- Job: close the contact block of a four-pole switch, hold its fixed contacts down and carry the drive in front.
- Datum: shaft axis (x right, y up) and the cover's front face.
- Base: joint 2 mm behind the datum, sloping back from y = ±19 to 7 mm at y = ±27. Catches lie 18.8 mm deep at y = ±24.6, in slots 2.2 mm wide at x = -20.25, -6.75 and 6.75. At the same x its barriers, 4.1 mm wide from y = ±21.5 to ±24.9, reach forward to 3.8 mm deep.
- Sides, at x = -33.75 and 20.25: recessed 1 mm from y = ±13 to ±22, and 2.5 mm as far as ±16.8, for a clip-on auxiliary pole.
- Fixed contacts, 6 mm wide, at x = -27, -13.5, 0 and 13.5: front of leg 21.1 deep, front of tail 13 deep. Their tips, 4.5 mm across, lie at y = ±6.8.
- Terminal clamps, 8.7 x 6 mm, at the same x and y = ±21: when open, their fronts must stop 7.5 mm deep.
- Carrier horns, 4 x 8.4 mm at x = ±15.9, with arms 4.6 mm high that reach in to x = ±11.3, pass through and slide 4.8 mm.
- Cam: bore 17.6 mm, turning 60° clockwise to ON, seen from the front. Its two opposite ears, 15.5 mm in radius, must stop with their leading faces at 62° (from +x) and 242°.
- Drive housing: 6 mm round sockets at (15, 9) and (-15, -9), for 2.9 mm tapping screws from the front; the sockets' floors lie 10.8 mm in front of the datum. Its two detent sliders move along x = 0, out to y = ±23.3, with their backs 9.45 mm in front of the datum; the cover must keep them in their channels.
- Closed contacts push base and cover apart with about 42 N.
- Arcs behind it, 690 V insulation. Quantity: 100,000 a year.

Because the closed contacts push the joint apart with only 42 N, six snap hooks are enough: 7 N each, with no screws near live metal. They are moulded with the cover in PA6-GF30 V0, which is tough enough to flex and resists flame. A window in front of each hook lets the tool's blades reach the barb, so the hooks need no slides.

Ribs reach down to the legs and tails of the fixed contacts and trap them against the base. Those over the legs stay at least 11.2 mm from the middle, away from the tips.

On the front, a hollow boss of 17.3 mm carries the cam's bore with 0.3 mm of play, and two blocks stop its ears. Two posts, 6.1 mm at the root and tapering to 5.9, register the drive housing, and their 2.6 mm pilots take its screws.

The horn slots leave 0.3 mm each side in width and 0.2 mm in height, so that the carrier fills them and little gas gets forward.

CAD program (FreeCAD, mm):

```python
"""Cover. X is right, Y up and Z toward the front; Z = 0 lies 24 mm in front of the cover's front face."""

import math

import FreeCAD as App
import Part
from FreeCAD import Vector

AXIS = [(0, 0)]
DRAFT, WALL, PLAY = 0.6, 2, 0.2
THROW = 90
PILOT_D = 2.6
CAM_PLAY = 30
CAM_THROW = THROW - CAM_PLAY
HOUSING_H = 53
POSTS = [(15, 9), (-15, -9)]
POST_D = 6
STAR_ROOM = 11.3
DETENT_BACK = -14.7
DETENT_END = HOUSING_H / 2 - WALL
CAM_FRONT = DETENT_BACK - PLAY
DRUM_BORE = 17.6
TRACK_R = 13.5
GAP = 3.5
EAR = (122, 141)
EAR_R = 15.5
STOP_ARC = 14
HORN_X = 15.9
HORN_W = 4
HORN_H = 8.4
PIN_D = 4.5
PITCH = 13.5
POLES = [n * PITCH for n in (-2, -1, 0, 1)]  # the fourth pole lies on the left
PARTITIONS = [x + PITCH / 2 for x in POLES[:-1]]
BLOCK_X, BLOCK_W, BLOCK_TOP = -PITCH / 2, 4 * PITCH, 27
SKIN_W, GROOVE_W = BLOCK_W - 2, BLOCK_W - 5  # over the side walls and over the side grooves, which have one depth
COVER_FRONT, SEAM, SEAM_TOP, KNEE = -24, -26, -31, 19
COVER_FACE, COVER_BACK = [(KNEE + 1, COVER_FRONT), (BLOCK_TOP, SEAM_TOP + 3)], [(BLOCK_TOP, SEAM_TOP), (KNEE, SEAM)]
BAND = 13
SIDE_GROOVE = (13, 16.8)
WING_TIP = 22
HOOK_SLOT = 2.2
HOOK_Y = 24.6
HOOK_Z = -43
BARB = 0.8
RECESS_X, RECESS_W, RECESS, COVER_GROOVE = -25.8, 6, (6.5, 14.8), (23.3, 25.2)
BAY_W = 9.4
BAY = (17.6, 24.4)
STRIP_W, STRIP_T, STRIP_BEND = 6, 1.6, 1.3  # 9.6 mm2 of copper, 3.3 A/mm2
TIP_H = 1
BRIDGE_Z = -39.6
LEG_Z = BRIDGE_Z - GAP - 2 * TIP_H - STRIP_T
RISER_Y = 13.5
TAIL_Z = -38.6
NECK = (RISER_Y + STRIP_T + STRIP_BEND, BAY[0])
HOLD_Y = 11.2
TERMINAL_Y = 21
CAGE_T = 1.5
WIRE_ROOM = 4
CAGE_Z = TAIL_Z + STRIP_T + WIRE_ROOM + CAGE_T


def prism(places, size, start, end, taper=DRAFT):
    """A boss or pocket at each place, round or oblong, that narrows from start to end."""
    height = abs(end - start)
    inset = height * math.tan(math.radians(taper))
    up = 1 if end > start else -1
    solids = []
    for x, y in places:
        if isinstance(size, tuple):
            a, b = size[0] / 2, size[1] / 2
            solid = Part.makeWedge(-a, 0, -b, -b + inset, -a + inset, a, height, b, b - inset, a - inset)
            solid.Placement = App.Placement(Vector(x, y, start), App.Rotation(Vector(1, 0, 0), up * 90))
        else:
            solid = Part.makeCone(size / 2, size / 2 - inset, height, Vector(x, y, start), Vector(0, 0, up))
        solids.append(solid)
    return solids


def rows(xs, width, span, start, end, taper=DRAFT):
    """Ribs or pockets at each x, on the line side and on the load side."""
    return prism([(x, side * sum(span) / 2) for x in xs for side in (1, -1)], (width, span[1] - span[0]), start, end, taper)


def across(corners, left, right):
    """A (Y, Z) outline, drawn out along X."""
    points = [Vector(left, y, z) for y, z in corners]
    return Part.Face(Part.makePolygon(points + points[:1])).extrude(Vector(right - left, 0, 0))


def mirrored(corners):
    return [*corners, *[(-a, b) for a, b in reversed(corners)]]


def sector_outline(radii, angles, z, offset):
    """The outline of a ring sector, moved outwards by offset."""
    arcs = []
    for r in (radii[0] - offset, radii[1] + offset):
        spread = math.asin(offset / r)
        first, last = math.radians(angles[0]) - spread, math.radians(angles[1]) + spread
        arcs.append([Vector(r * math.cos(t), r * math.sin(t), z) for t in (first, (first + last) / 2, last)])
    inner, outer = arcs
    return Part.Wire([
        Part.Arc(*outer).toShape(),
        Part.LineSegment(outer[2], inner[2]).toShape(),
        Part.Arc(*reversed(inner)).toShape(),
        Part.LineSegment(inner[0], outer[0]).toShape(),
    ])


def sectors(radii, angles, start, end, taper=0):
    """Two opposite sectors of a ring about the shaft."""
    offset = -abs(end - start) * math.tan(math.radians(taper))
    sector = Part.makeLoft([sector_outline(radii, angles, start, 0), sector_outline(radii, angles, end, offset)], True, True)
    return [sector, sector.rotated(Vector(0, 0, 0), Vector(0, 0, 1), 180)]


def hook_windows():
    """A window in the cover under each snap hook, down to its barb."""
    windows = []
    for x in PARTITIONS:
        window = Part.makeWedge(-2.5, 0, KNEE + 1.5, KNEE + 2.5, -1.5, 2.5, COVER_FRONT - HOOK_Z, HOOK_Y + 0.75, HOOK_Y, 1.5)
        window.Placement = App.Placement(Vector(x, 0, COVER_FRONT), App.Rotation(Vector(1, 0, 0), -90))
        windows += [window, window.rotated(Vector(x, 0, 0), Vector(0, 0, 1), 180)]
    return windows


left, right = BLOCK_X - SKIN_W / 2, BLOCK_X + SKIN_W / 2
cover = across([*mirrored(COVER_FACE[::-1]), *mirrored(COVER_BACK)[::-1]], BLOCK_X - BLOCK_W / 2, BLOCK_X + BLOCK_W / 2)
cover = cover.cut(rows((left - 1, right + 1), BLOCK_W - SKIN_W, (BAND, WING_TIP), COVER_FRONT, SEAM_TOP, taper=0))
cover = cover.cut(rows((left, right), SKIN_W - GROOVE_W, SIDE_GROOVE, COVER_FRONT, SEAM, taper=0))
cover = cover.fuse(rows([POLES[0] - 0.4], PITCH - 0.8, (0.5, BAND), COVER_FRONT, COVER_FRONT + 0.7, taper=0))  # split pad of the fourth pole
cover = cover.fuse(rows(PARTITIONS, HOOK_SLOT - PLAY, (HOOK_Y - BARB - 0.1, BLOCK_TOP - 0.05), SEAM_TOP + 1.5, HOOK_Z - 2.5))  # snap hooks, 60 N each
cover = cover.cut(across(mirrored([(HOOK_Y - BARB - 0.4, HOOK_Z - 0.1), (HOOK_Y + 0.3, HOOK_Z - 2.5)]), left, right))  # their lead-in
for edge, foot in ((RISER_Y - 0.1, STRIP_BEND), (RISER_Y - 1, 0)):  # hold the fixed contacts' legs down, 2 mm clear of the arcs
    cover = cover.fuse(rows(POLES, STRIP_W - 0.1, (HOLD_Y, edge), SEAM, LEG_Z + STRIP_T + foot))
cover = cover.fuse(rows([RECESS_X], RECESS_W + 2, (RECESS[0] - 1, NECK[0] - PLAY), SEAM, SEAM - 6))
cover = cover.cut(rows([RECESS_X], RECESS_W, RECESS, COVER_FRONT + 1, SEAM - 4.8))
cover = cover.fuse(rows(POLES, STRIP_W - 0.1, (NECK[0] - 0.5, NECK[1]), SEAM, TAIL_Z + STRIP_T))  # hold their tails down
cover = cover.fuse(rows(POLES, BAY_W - 1.4, (TERMINAL_Y + 1.2, BAY[1] - PLAY), SEAM - 1.8, CAGE_Z))  # stop the open clamps
cover = cover.fuse(rows([0], 1.8, (EAR_R + 0.3, DETENT_END - 1), SEAM, DETENT_BACK))  # keep the sliders in their channels
stop = EAR[0] - CAM_THROW - 0.3
cover = cover.fuse(sectors((TRACK_R + 2 * PLAY, EAR_R + 1), (stop - STOP_ARC, stop), CAM_FRONT - PLAY, COVER_FRONT, taper=-DRAFT))  # stop the cam in ON
cover = cover.fuse(prism(POSTS, POST_D + 0.1, COVER_FRONT, DETENT_BACK + 1.5))
cover = cover.cut(prism(POSTS, PILOT_D, DETENT_BACK + 1.5, COVER_FRONT + 0.5))
cover = cover.fuse(prism(AXIS, DRUM_BORE - 0.3, COVER_FRONT, COVER_FRONT + 3))  # the cam's rear journal
cover = cover.cut(prism(AXIS, DRUM_BORE - 3.3, COVER_FRONT + 3, COVER_FRONT))
cover = cover.cut(prism([(HORN_X, 0), (-HORN_X, 0)], (HORN_W + 0.6, HORN_H + 2 * PLAY), COVER_FRONT, SEAM))  # the carrier's horns fill these slots
cover = cover.cut(prism([(side * (STAR_ROOM + HORN_X) / 2, 0) for side in (1, -1)], (HORN_X - STAR_ROOM + 0.6, PIN_D + 0.6), COVER_FRONT, SEAM))
cover = cover.cut(rows([BLOCK_X], SKIN_W - 4, COVER_GROOVE, COVER_FRONT, SEAM_TOP + 2.9))
cover = cover.cut(hook_windows())

result = cover.removeSplitter()
Part.show(result)
```
